Each wheel carrier of the rover hangs between two ball joints. An M8 bolt goes through each ball into the carrier, and this piece keeps the ball at its distance; at the upper joint a second one sits under the bolt's head.

From the ball's centre: the ball is 16 in diameter and cut flat at 5.5, and the carrier's face is at 9. The joint's housing is an eye 28 across. It has a lip with a 17 mm bore, whose top is at 5; this faces the carrier at the lower joint and the bolt's head at the upper one. The eye tilts up to 15° either way while the ball and this piece stand still, and it must touch neither this piece nor the carrier.

The bolt clamps with about 10 kN. Road dust and some damp. 600 a year.

The gap from the ball's flat to the carrier is 9 − 5.5 = 3.5 mm, so that is the length. It is enough: at 15° the eye's outer edge rises to 14 sin 15° + 5 cos 15° = 8.5 mm, half a millimetre short of the carrier.

The outside diameter is where I have a choice. At full tilt the lip's edge comes in to 8.5 cos 15° − 5 sin 15° = 6.9 mm from the axis. A 14 mm ring would touch it; 12 mm leaves 0.9 mm. With its edges broken by 0.2 mm, the ring's face is 11.6 mm across, the same as the ball's flat.

The bore is 8.1 mm for the M8 bolt. On the 54 mm² that is left, 10 kN gives 185 MPa, which stainless 304 bears without a coating that could wear off under the clamp. It is turned from bar and parted off.

The model, in build123d:

```python
"""Kingpin spacer. z runs along the bolt and starts at one end face of the ring, not at the ball's centre."""

from build123d import *

KINGPIN_M = 8
SWIVEL_BALL_W = 11
KINGPIN_RISE = 9


def outline(points, radius=0):
    """A sketch through the points; each corner is rounded by its third number, or else by radius."""
    area = sum(a[0] * b[1] - a[1] * b[0] for a, b in zip(points, [*points[1:], points[0]]))
    points = points if area > 0 else points[::-1]
    with BuildSketch() as sketch:
        Polygon(*[p[:2] for p in points], align=None)
        for x, y, *own in points:
            if r := (own[0] if own else radius):
                fillet(sketch.vertices().sort_by_distance((x, y, 0))[0], r)
    return sketch.sketch


def section(profile):
    """The half section (radius, z) of a turned piece, ready to revolve about z."""
    return Plane.XZ * outline(profile)


def sleeve_profile(bore, d, length, edge=0.3):
    return [(bore / 2, 0), (d / 2 - edge, 0), (d / 2, edge), (d / 2, length - edge), (d / 2 - edge, length), (bore / 2, length)]


KINGPIN_SPACER_L = KINGPIN_RISE - SWIVEL_BALL_W / 2
KINGPIN_SPACER_PROFILE = sleeve_profile(KINGPIN_M + 0.1, 12, KINGPIN_SPACER_L, 0.2)
profile = KINGPIN_SPACER_PROFILE

with BuildPart() as piece:
    revolve(section(profile), Axis.Z)

result = piece.part
```
